Finished trays wait at a pair of stops while their glue cools. A lever hangs beside the tray, and this part reaches from it across the front wall of trays over 160 mm high, to keep the wall's upper edge in line with the stops.

- The lever is a 12 mm stainless plate with a 20.2 mm hole; the joint is welded.
- The lever's middle is 375 mm from the machine's centreline. Trays are centred there and may be as narrow as 130 mm. The part must not cross the centreline, since the other stop works beyond it.
- The stops' faces lie 10 mm upstream of the hole's axis.
- The lever can push with up to 316 N.
- It slides on bare board and must not mark it.
- One per machine, 40 a year.

A plain round bar does it. The stops' faces are 10 mm ahead of the hole's axis, so a 20 mm bar touches the wall in exactly their plane, whichever way it is turned, and its round side can't cut the board.

The bar is 366 mm long. One end is flush with the lever's outer face, 6 mm from its middle; the other ends 15 mm short of the centreline. That still covers 50 mm of the narrowest tray's half.

If all 316 N fell on the tip, 354 mm from the lever, the moment would be 112 N m and the stress 142 MPa, against a yield of 205 MPa for 304. A wall loads it more evenly, so the true figure is lower.

Stainless needs no paint that could rub off on the board, and it welds to the lever. The part is sawn from drawn bar.

The free end has a 3 mm radius all round, turned and polished. It lies against the tray's wall, where a sharp sawn edge would mark the board as it slides. The straight side still covers 47 mm of the narrowest tray's half. The end in the lever only needs deburring.

The part in FreeCAD (millimetres):

```python
"""Tucker rod."""

import FreeCAD as App
import Part
from FreeCAD import Vector

EXIT_ARM = (-35, 315, 1372)
ARM_PLATE = (150, 435, 8)
TUCKER_D = 20
TUCKER_LEVER_T = 12

LEG_Y = EXIT_ARM[1] + ARM_PLATE[0] / 2

bottom = -LEG_Y + 30
top = TUCKER_LEVER_T / 2

bar = Part.makeCylinder(TUCKER_D / 2, top - bottom, Vector(0, 0, bottom))
end_edges = [e for e in bar.Edges if abs(e.CenterOfMass.z - bottom) < 0.01]
bar = bar.makeFillet(3, end_edges)  # the free end slides on bare board: turned and polished

result = bar
Part.show(result)
```
